Two of these run along the lower edges of each side frame of a crawler chassis and carry its bottom rollers and chain guards, 160 a year in all. Along the track, from the sprocket's axis, the frame reaches from 300 to 5,225 mm; eleven rollers stand every 435 mm from 380 on, each with two M14 bolts 84 apart, and four guards stand at 1,032.5, 2,337.5, 3,642.5 and 4,512.5, each with two M14 bolts 160 apart. All bolts come from below on one line 118 mm from the track's centre plane, while the frame's wall is 7.9 thick with its outer face at 140; on a ledge one roller presses up with 33 kN on each side, through a foot 122 mm long.

Thirty threaded holes in a row and a straight face for the rollers call for a plain flat bar. I use S355, 50 × 16 mm, sawn to 4,925 and welded under the wall's edge.

The width follows from the bolt line. Centred on it, the bar reaches from 93 to 143, so it passes under the whole wall and stands 3 mm proud outside as a ledge for the weld.

The thickness gives an M14 bolt 16 mm of thread, more than its diameter. It also bears the offset between bolts and wall: 33 kN × 18 mm = 0.6 kN m over the 122 mm foot is about 115 MPa.

The holes are drilled and tapped after welding. Drilled before, they would move with the frame as it shrinks, and the rollers would stand out of line.

The model, in FreeCAD:

```python
"""Roller strip.

x = 0 is the bolt line, 118 mm from the track's centre plane; y is measured from the sprocket's axis, and z = 0 is the lower face, which the rollers are bolted to.
"""

import FreeCAD as App
import Part
from FreeCAD import Vector

IDLER_Y = 5090
ROLLER_YS = [380 + 435 * k for k in range(11)]
COLLAR_BOLT_SPAN = 84
BLOCK_FRONT = 55
TAKE_UP = 80
FRAME_YS = (300, 1730, 3480, IDLER_Y + BLOCK_FRONT + TAKE_UP)  # the side frame's ends and the two seams between its channels; the strip runs past the seams in one length
STRIP_W, STRIP_T = 50, 16
GUARD_YS = [(ROLLER_YS[k] + ROLLER_YS[k + 1]) / 2 for k in (1, 4, 7, 9)]
GUARD_BOLT_SPAN = 160
STRIP_HOLES = sorted(y + s * span / 2 for ys, span in ((ROLLER_YS, COLLAR_BOLT_SPAN), (GUARD_YS, GUARD_BOLT_SPAN)) for y in ys for s in (-1, 1))

strip = Part.makeBox(STRIP_W, FRAME_YS[-1] - FRAME_YS[0], STRIP_T, Vector(-STRIP_W / 2, FRAME_YS[0], 0))
strip = strip.cut([Part.makeCylinder(7, STRIP_T + 2, Vector(0, y, -1)) for y in STRIP_HOLES])

result = strip
Part.show(result)
```
